A worm drives the blade of a textile cutter through this gear, which must turn 5,950 rpm into 850. The worm is polished, case-hardened steel with three right-hand starts, normal module 0.9, 20° pressure angle and 7.2 mm pitch diameter; its axis crosses at 90°, 13.79 mm from the gear's own. The gear goes on a knurled 12.53 mm sleeve, 8 mm long, against a shoulder, in a greased cavity 23 mm across whose floor lies 9.5 mm from that shoulder. Blade peaks reach 0.8 N m. We need 500 yearly.

Seven to one on three starts means 21 teeth. The worm's lead angle is asin(3 x 0.9 / 7.2) = 22°, and with crossed axes the wheel takes the same helix, right-hand. That gives a pitch diameter of 20.39 mm and 22.19 mm over the tips, 0.4 mm clear of the cavity all round.

I choose phosphor bronze against the hard worm: turned, reamed and hobbed. The face is 8 mm wide, as long as the sleeve. Between the 12.5 mm bore and the tooth roots 2.8 mm of metal remains to take the press fit. Teeth are thinned for 0.15 mm of backlash.

The peak puts 0.8 / 0.0102 = 78 N on the teeth. I hob them as a plain helical gear, with no throat, so an ordinary hob does. The price is point contact until running in has bedded the flanks, and earlier wear.

The part in FreeCAD (millimetres):

```python
"""Worm wheel."""

from math import asin, atan, cos, degrees, hypot, pi, radians, sin, sqrt, tan

import FreeCAD as App
import Part
from FreeCAD import Vector

NORMAL_MODULE, STARTS, TEETH, WORM_PD, BACKLASH = 0.9, 3, 21, 7.2, 0.15
HELIX = degrees(asin(STARTS * NORMAL_MODULE / WORM_PD))
MODULE = NORMAL_MODULE / cos(radians(HELIX))
FLANK = atan(tan(radians(20)) / cos(radians(HELIX)))  # the pressure angle in the wheel's plane
WHEEL_W = 8
SLEEVE_D = 12.5
WHEEL_OD = MODULE * TEETH + 2 * NORMAL_MODULE
WHEEL_LEAD = pi * MODULE * TEETH / tan(radians(HELIX))


def polar(r, angle):
    return Vector(r * cos(radians(angle)), r * sin(radians(angle)), 0)


def spline(points):
    curve = Part.BSplineCurve()
    curve.interpolate(points)
    return curve


pitch_r = MODULE * TEETH / 2
base_r, root_r = pitch_r * cos(FLANK), pitch_r - 1.25 * NORMAL_MODULE
half = (pi * MODULE / 2 - BACKLASH) / (2 * pitch_r) + tan(FLANK) - FLANK
rolls = [sqrt((WHEEL_OD / 2 / base_r) ** 2 - 1) * k / 5 for k in range(6)]
flank = [(base_r * hypot(1, t), degrees(half - t + atan(t))) for t in rolls]
twist = 360 * WHEEL_W / WHEEL_LEAD

pitch_angle = 360 / TEETH
root_angle = flank[0][1]
section = []
for i in range(TEETH):
    mid = i * pitch_angle - twist / 2
    rising = [polar(r, mid - a) for r, a in flank]
    falling = [polar(r, mid + a) for r, a in reversed(flank)]
    root = polar(root_r, mid + root_angle)
    section += [
        Part.LineSegment(polar(root_r, mid - root_angle), rising[0]),
        spline(rising),
        Part.LineSegment(rising[-1], falling[0]),
        spline(falling),
        Part.LineSegment(falling[-1], root),
        Part.Arc(
            root,
            polar(root_r, mid + pitch_angle / 2),
            polar(root_r, mid + pitch_angle - root_angle),
        ),
    ]
profile = Part.Wire([curve.toShape() for curve in section])

spine = Part.Wire([Part.makeLine(Vector(0, 0, 0), Vector(0, 0, WHEEL_W))])
helix = Part.makeHelix(WHEEL_LEAD, WHEEL_W, 1)
sweep = Part.BRepOffsetAPI.MakePipeShell(spine)
sweep.setAuxiliarySpine(helix, True, 0)
sweep.add(profile)
sweep.build()
sweep.makeSolid()

wheel = sweep.shape()
wheel.translate(Vector(0, 0, -WHEEL_W / 2))
wheel = wheel.cut(Part.makeCylinder(SLEEVE_D / 2, 2 * WHEEL_W, Vector(0, 0, -WHEEL_W)))

result = wheel
Part.show(result)
```
